- Connects a robot's lifting and turning shaft to its tool. z is up from the tool face.
- Tool side, 63 mm across: four M6 on a 50 mm circle from 0° and a 6 mm dowel hole on it at 45°, as in ISO 9409-1-50-4-M6; a recess of 41.15 mm, 4 deep, for the tool's spigot.
- Shaft: 20 mm, hollow with a 14 mm bore for air, its end at z = 7. A 3 mm ball in one of its grooves, on the -x side at z = 21.5, fixes the angle.
- A loose half shell, 44 mm across, grips the shaft from the +x side, with M4 screws along x at y = ±15.5, z = 21.5.
- At the top of the stroke its upper end enters a 48 mm bore whose mouth is at z = 25. A nut's face is then at z = 38, with an 8 mm rubber ring between.
- Loads: 343 N upwards, 12.9 N m of twist, 5.5 kg hanging.
- 800 a year; tools are changed often.

Tools will be bolted on and off for years, so the face and its threads are stainless 303, which turns well and needs no coating. The flange is turned on both sides. The holes and the clamp's step are then milled.

The shaft stands on a shoulder at z = 7, so the 343 N press goes straight into its end and not through the clamp. The clamp holds the twist and the hanging tool. With about 3 kN in each M4 and friction of 0.15, it holds 2 × 3,000 × 2 × 0.15 × 0.01 = 18 N m against 12.9, and the tool's 54 N hardly adds to that. The ball in the groove gives the angle.

The disc is 16 mm thick, for M6 threads 11 mm deep. Above it only half of a 44 mm hub is left standing, and the loose half shell closes the ring. The hub ends at z = 27. With the rubber ring on it, 3 mm remain before the nut at the top of the stroke, and it has 2 mm all round in the 48 mm bore.

CAD program (build123d, mm):

```python
"""Tool flange. z = 0 is the tool face. Half of the hub is cut away for the clamp."""

import math
from build123d import *

CUT = Mode.SUBTRACT
CENTRE = [(0, 0)]
PITCH = {3: 0.5, 4: 0.7, 5: 0.8, 6: 1.0, 8: 1.25}
TAP_DRILL = {3: 2.5, 4: 3.3, 5: 4.2, 6: 5.0, 8: 6.8}
LEAD_IN = 0.5


def polar(r, angle, centre=(0, 0)):
    return (centre[0] + r * math.cos(math.radians(angle)), centre[1] + r * math.sin(math.radians(angle)))


def bolt_circle(d, count, first=0, centre=(0, 0)):
    return [polar(d / 2, first + 360 * k / count, centre) for k in range(count)]


QUILL_D = 20
QUILL_BORE = 14
TOOL_D, TOOL_T, TOOL_HUB_D, TOOL_HUB_H, TOOL_RECESS_D, TOOL_RECESS, QUILL_SEAT = 63, 16, 44, 11, 41.15, 4, 7
TOOL_SCREWS, TOOL_THREAD, TOOL_DOWEL = bolt_circle(50, 4), 11, [polar(25, 45)]
CLAMP_GAP = 0.5
CLAMP_SCREW_Y = 15.5
PIN_D = 6
DOWEL_DEPTH = 8


def outline(points, radii=0):
    """A polygon with rounded corners."""
    with BuildSketch() as sketch:
        Polygon(*points, align=None)
        for point, r in zip(points, radii if isinstance(radii, list) else [radii] * len(points)):
            if r:
                fillet(sketch.vertices().sort_by_distance((*point, 0))[0], r)
    return sketch.face()


def rect(x0, x1, y0, y1, r=0):
    return outline([(x0, y0), (x1, y0), (x1, y1), (x0, y1)], r)


def prism(face, start, end, mode=Mode.ADD, plane=Plane.XY):
    """Extrudes a sketch from start to end along the plane's normal."""
    extrude(plane.offset(start).location * face, end - start, dir=plane.z_dir, mode=mode)


def turned(*profile, at=(0, 0), mode=Mode.ADD):
    """Revolves a half section of (diameter, z) points about an upright axis."""
    section = Face(Wire.make_polygon([(at[0] + d / 2, at[1], z) for d, z in profile]))
    revolve(section, Axis((*at, 0), (0, 0, 1)), mode=mode)


def rods(points, d, start, end, mode=Mode.ADD, plane=Plane.XY):
    with Locations(*[plane.location * Pos(x, y, (start + end) / 2) for x, y in points]):
        Cylinder(d / 2, abs(end - start), mode=mode)


def holes(points, d, start, end, plane=Plane.XY):
    rods(points, d, start, end, CUT, plane)


def tapped(points, m, start, end, plane=Plane.XY):
    """Blind tapped holes, drilled two pitches deeper."""
    holes(points, m, start, end, plane)
    holes(points, TAP_DRILL[m], start, end + math.copysign(2 * PITCH[m], end - start), plane)


def seat(d, mouth, floor, at=(0, 0)):
    """A bored seat with a lead-in at its mouth."""
    inward = math.copysign(LEAD_IN, floor - mouth)
    turned((0, mouth), (d + 2 * LEAD_IN, mouth), (d, mouth + inward), (d, floor), (0, floor), at=at, mode=CUT)


CLAMP_SCREWS = [(y, TOOL_T + TOOL_HUB_H / 2) for y in (CLAMP_SCREW_Y, -CLAMP_SCREW_Y)]
KEY_SCREW = [(0, TOOL_T + TOOL_HUB_H / 2)]

top = TOOL_T + TOOL_HUB_H
with BuildPart() as part:
    turned((0, 0), (TOOL_D - 2, 0), (TOOL_D, 1), (TOOL_D, TOOL_T - 1), (TOOL_D - 2, TOOL_T), (TOOL_HUB_D, TOOL_T), (TOOL_HUB_D, top), (0, top))
    seat(TOOL_RECESS_D, 0, TOOL_RECESS)
    seat(QUILL_D, top, QUILL_SEAT)
    holes(CENTRE, QUILL_BORE, 0, top)
    prism(rect(-CLAMP_GAP, TOOL_D, -TOOL_D, TOOL_D), TOOL_T, top, CUT)
    tapped(TOOL_SCREWS, 6, 0, TOOL_THREAD)
    holes(TOOL_DOWEL, PIN_D, 0, DOWEL_DEPTH)
    holes(CLAMP_SCREWS + KEY_SCREW, 4, -TOOL_D, 0, Plane.YZ)

result = part.part
```
